A robot arm has to stand on a slotted table, and this part joins the two. Datum: the arm's vertical axis at the tabletop, x forward, y left.

Table: slots for M6 nuts run along x at y = ±20, ±60 and ±100. Stiff beams lie under x = ±105.
Arm: a flat 230 mm square foot, held by four M10 screws on a 194 mm square. Its underside has a hole and a slot for 8 mm dowels at y = ±106, x = 0, each 9 mm deep. Behind the foot is a connector box, open below, 136 mm wide and reaching to x = −163; it must be shut against dirt and fingers.

The arm tilts with up to 366 N m and twists with 304 N m. After removal it must return to its taught position. 30 a year, indoors.

The arm's bolt square does not match the slots, so the plate carries two patterns. Eight M6 screws go into the slots, at (±45, ±100) and (±105, ±60); the second four sit over the beams. Under 366 N m of forward tilt the outer screws each pull 366 × 0.105 / (4 × 0.105² + 4 × 0.045²) = 740 N; in the worst direction it is about 840 N.

Their heads lie under the foot, so they are sunk 9 mm, with 6 mm of metal left beneath. That makes the plate 15 mm thick, which also gives the M10 threads full depth. Two reamed 8 mm holes hold the dowels.

The body is 250 mm square. A tongue 144 mm wide runs back to x = −167 and covers the box's opening with 4 mm to spare on each side and at the end.

It is 6061-T6, laser cut, drilled in a jig, counterbored on the mill and anodised.

The part in CadQuery (millimetres):

```python
"""Adapter plate."""

import cadquery as cq

CLEAR = {2.5: 2.9, 3: 3.4, 4: 4.5, 5: 5.5, 6: 6.6, 8: 9, 10: 11}  # clearance holes


def grid(dx, dy, x=0, y=0):
    """The corners of a rectangle about x, y; two spots if one side is 0."""
    return sorted({(x + i * dx / 2, y + j * dy / 2) for i in (-1, 1) for j in (-1, 1)})


FOOT_BOLTS = 194
BASE_TAIL = 163
BASE_TAIL_W = 136
FOOT_DOWELS, DOWEL = grid(0, 212), 8  # they put a refitted arm back on its taught points
ADAPTER, ADAPTER_T = 250, 15
ADAPTER_SCREWS = grid(90, 200) + grid(210, 120)  # over the table's slots
ADAPTER_SEAT = 6


def adapter_plate():
    """Its tongue shuts the underside of the connector box."""
    half, tongue, end = ADAPTER / 2, BASE_TAIL_W / 2 + 4, -BASE_TAIL - 4
    side = [(half, half), (-half, half), (-half, tongue), (end, tongue)]
    return (
        cq.Workplane("XY")
        .polyline(side + [(x, -y) for x, y in side[::-1]])
        .close()
        .extrude(ADAPTER_T)
        .edges("|Z")
        .fillet(8)
        .faces(">Z")
        .workplane(origin=(0, 0, 0))
        # foot bolts
        .pushPoints(grid(FOOT_BOLTS, FOOT_BOLTS))
        .hole(10)
        # dowels
        .pushPoints(FOOT_DOWELS)
        .hole(DOWEL)
        # table screws
        .pushPoints(ADAPTER_SCREWS)
        .cboreHole(CLEAR[6], 11.5, ADAPTER_T - ADAPTER_SEAT)
    )


result = adapter_plate()
```
